- Joins a harvester crane's pedestal to its slewing ring. One per machine, 40 a year.
- Below: the ring's turning race, bore 480.4 mm, with 24 M16 bolts coming up through it on a 540 circle. The fixed race inside it ends 8 mm lower. Gear teeth reach a radius of 312.
- Above: two welded side plates, 15 thick and 500 long, inner faces 262 apart. Four welded gussets, 12 thick, brace them from outside; their middles stand 110 fore and aft of the slew axis, and they reach 255 out to each side.
- Hoses fill a 210 mm circle in the middle.
- Two fixed stop posts stand at radii 317 to 341, up to 20 mm above the ring. They must end the slewing 120° each way; their faces lie 35 mm off the radial line there.
- Loads: 91 kN m tipping, 25 kN m slewing against a stop.

The ring needs a flat, centred seat, and welding the pedestal on will warp any plate. So the foot is laser-cut from 25 mm S355, welded, and only then milled 2 mm deep underneath. The milling leaves a 480.3 mm spigot that centres the race. Four small holes hold the work for this.

The disc is 590 across, because the side plates' corners reach a radius of 290. The bolts screw into the plate itself. Tipping pulls the worst one with 4 × 91 / (24 × 0.54) = 28 kN before prying, against about 105 kN of preload. The hose hole is 220.

At 110 fore and aft of the axis, the gussets' outer ends cover four of the bolt holes by up to 7 mm, and their welds would run into the threads. Turning the bolt pattern clear of them would bring other holes under the side plates. So I ask the pedestal's designer to set the gussets at 70 instead, which leaves 19 mm to the nearest hole; the foot mustn't be welded before that is settled. The plate itself is the same either way.

A tongue 70 wide reaches out to 340 and meets the posts. It takes 25 / 0.329 = 76 kN, 34 mm beyond the disc: 138 MPa in the milled section.

CAD program (OpenSCAD, mm):

```openscad
// Pedestal foot. The origin is on the slew axis at half the plate's thickness, Z up: the ring's top lies at z = -10.5. The side plates run along X, and the tongue points to -X, away from the boom.

$fn = 360;
eps = 0.01;

RECESS = 2;
FIXTURE_HOLE = 6.6;

SLEW_OUTER_PCD = 540;
FOOT_SEAT_INSIDE = 480.3;
FOOT_SEAT_OUTSIDE = 630;
FOOT_SCREWS_PCD = 300;
STOP_R = 329;
STOP_LUG_HALF = 35;
FOOT_PLATE = 25;
FOOT_D = 590;

module circle_of(diameter, count, start = 0) {
    for (k = [0 : count - 1])
        rotate(start + 360 * k / count)
            translate([diameter / 2, 0])
                children();
}

// A slewing bearing's seat, one wall of which pilots it, milled into the plate's lower face after welding.
module seat(inside, outside) {
    translate([0, 0, -FOOT_PLATE / 2 - eps])
        linear_extrude(RECESS + eps)
            difference() {
                circle(d = outside);
                circle(d = inside);
            }
}

module foot_profile() {
    difference() {
        union() {
            circle(d = FOOT_D);
            translate([-(STOP_R + 11), -STOP_LUG_HALF])
                square([STOP_R + 11, 2 * STOP_LUG_HALF]);
        }
        circle(r = 110);
        circle_of(SLEW_OUTER_PCD, 24, 7.5)
            circle(r = 8, $fn = 96);
        circle_of(FOOT_SCREWS_PCD, 4, 45)
            circle(d = FIXTURE_HOLE, $fn = 96);
    }
}

module pedestal_foot() {
    difference() {
        translate([0, 0, -FOOT_PLATE / 2])
            linear_extrude(FOOT_PLATE)
                foot_profile();
        seat(FOOT_SEAT_INSIDE, FOOT_SEAT_OUTSIDE);
    }
}

pedestal_foot();
```
